The core carries the blades and bristles of a robot's main brush. It turns at 1,200 rpm with 0.06 N m; a jam brings 0.3 N m.

Take the middle of its axis as datum. Glued end plugs have flanges 136 mm apart; their spigots are 12.34 mm across at the flange, 9 mm long, and taper by 0.6° a side. Two rubber blades, opposite each other, are 1.5 mm thick, 9.9 high and 132.8 long, with tips at radius 19.5. Between them go two rows of 24 nylon tufts. The tufting machine drills each hole, 2.4 mm wide and 2.8 deep plus its point of 0.7, and staples the tuft in. The tufts of a row should not all strike the floor at once.

The brush turns in a tunnel of radius 21. Grit, hair, some damp. 60,000 a year.

A solid bar would sink and warp as it cools, so the core is a 20 mm ABS tube, cored from both ends by slides that leave a 2 mm web in the middle. The bores are 12.4 mm at the mouth and taper with the plugs.

The wall is then 3.8 mm at the ends, just enough for a tuft hole of 3.5 mm with its point. About 0.3 mm remains under the outermost holes, where the plug's spigot backs it.

Each blade is glued into a slot between two ridges that rise to radius 12.4, so they support it near its foot. The tufts stand 5.5 mm apart in a chevron that wraps 50° round the core, and so meet the floor in turn. The holes are drilled after moulding, since they point in too many directions for a mould.

CAD program (FreeCAD, mm):

```python
"""Roller core. Its axis is the x axis; its middle, the brief's datum, lies at x = 4.5."""

import math
import FreeCAD as App
import Part
from FreeCAD import Vector

SIDES = (1, -1)  # opposite sides of the axis
SLIGHT = 0.6
BRUSH_R = 19.5
CORE_X = (-63.5, 72.5)
CORE_D = 20
CORE_BORE = 12.4
BLADE_T = 1.5
ROW_TUFTS, ROW_PITCH, ROW_TWIST, TUFT_HOLE = 24, 5.5, 50, (2.4, 2.8)  # two chevrons of stapled tufts


def tan(angle):
    return math.tan(math.radians(angle))


def polar(r, angle):
    return r * math.cos(math.radians(angle)), r * math.sin(math.radians(angle))


def rect(x0, x1, y0, y1, z):
    return Part.makePolygon([
        Vector(x0, y0, z), Vector(x1, y0, z), Vector(x1, y1, z), Vector(x0, y1, z), Vector(x0, y0, z)
    ])


def rod(a, b, d, draft=0):
    """A round rod from a to b, d across at a; it narrows on the way by the draft."""
    way = b - a
    h = way.Length
    if draft:
        return Part.makeCone(d / 2, d / 2 - h * tan(draft), h, a, way)
    return Part.makeCylinder(d / 2, h, a, way)


def block(x0, x1, y0, y1, z0, z1, draft=0):
    """A block that narrows from z0 to z1 by the draft."""
    if draft:
        inset = (z1 - z0) * tan(draft)
        top = rect(x0 + inset, x1 - inset, y0 + inset, y1 - inset, z1)
        return Part.makeLoft([rect(x0, x1, y0, y1, z0), top], True, True)
    return Part.makeBox(x1 - x0, y1 - y0, z1 - z0, Vector(x0, y0, z0))


def both_sides(shape):
    """The shape, and its copy on the opposite side of the axis."""
    return [shape, shape.rotated(Vector(0, 0, 0), Vector(1, 0, 0), 180)]


def roller_bore(x, way):
    """From the end at x to a web in the middle."""
    return rod(Vector(x, 0, 0), Vector(sum(CORE_X) / 2 + way, 0, 0), CORE_BORE, SLIGHT)


def row_tufts():
    """The places of one chevron's tufts: along the roller from its middle, and round it."""
    half = (ROW_TUFTS - 1) / 2
    return [((k - half) * ROW_PITCH, ROW_TWIST * (abs(k - half) / half - 0.5)) for k in range(ROW_TUFTS)]


def tuft_holes():
    """The mouth of each, and the way out of it."""
    ways = [(x, Vector(0, *polar(s, angle))) for s in SIDES for x, angle in row_tufts()]
    return [(Vector(sum(CORE_X) / 2 + x, 0, 0) + way * (CORE_D / 2), way) for x, way in ways]


drilled = True

x0, x1 = CORE_X
core = rod(Vector(x0, 0, 0), Vector(x1, 0, 0), CORE_D)
core = core.fuse(both_sides(block(x0, x1, -2.6, 2.6, 8.5, CORE_D / 2 + 2.4, SLIGHT))).removeSplitter()
core = core.cut(both_sides(
    block(x0 + 1.5, x1 - 1.5, -BLADE_T / 2 - 0.03, BLADE_T / 2 + 0.03, CORE_D / 2 - 0.4, BRUSH_R)
))
core = core.cut([roller_bore(x0, -1), roller_bore(x1, 1)])
if drilled:
    r, depth = TUFT_HOLE[0] / 2, TUFT_HOLE[1]
    hole = Part.makeCylinder(r, depth + 1, Vector(0, 0, -depth))
    hole = hole.fuse(Part.makeCone(r, 0, r * tan(31), Vector(0, 0, -depth), Vector(0, 0, -1)))
    core = core.cut([
        hole.transformed(App.Placement(at, App.Rotation(Vector(0, 0, 1), way)).toMatrix())
        for at, way in tuft_holes()
    ])

result = core.removeSplitter()
Part.show(result)
```
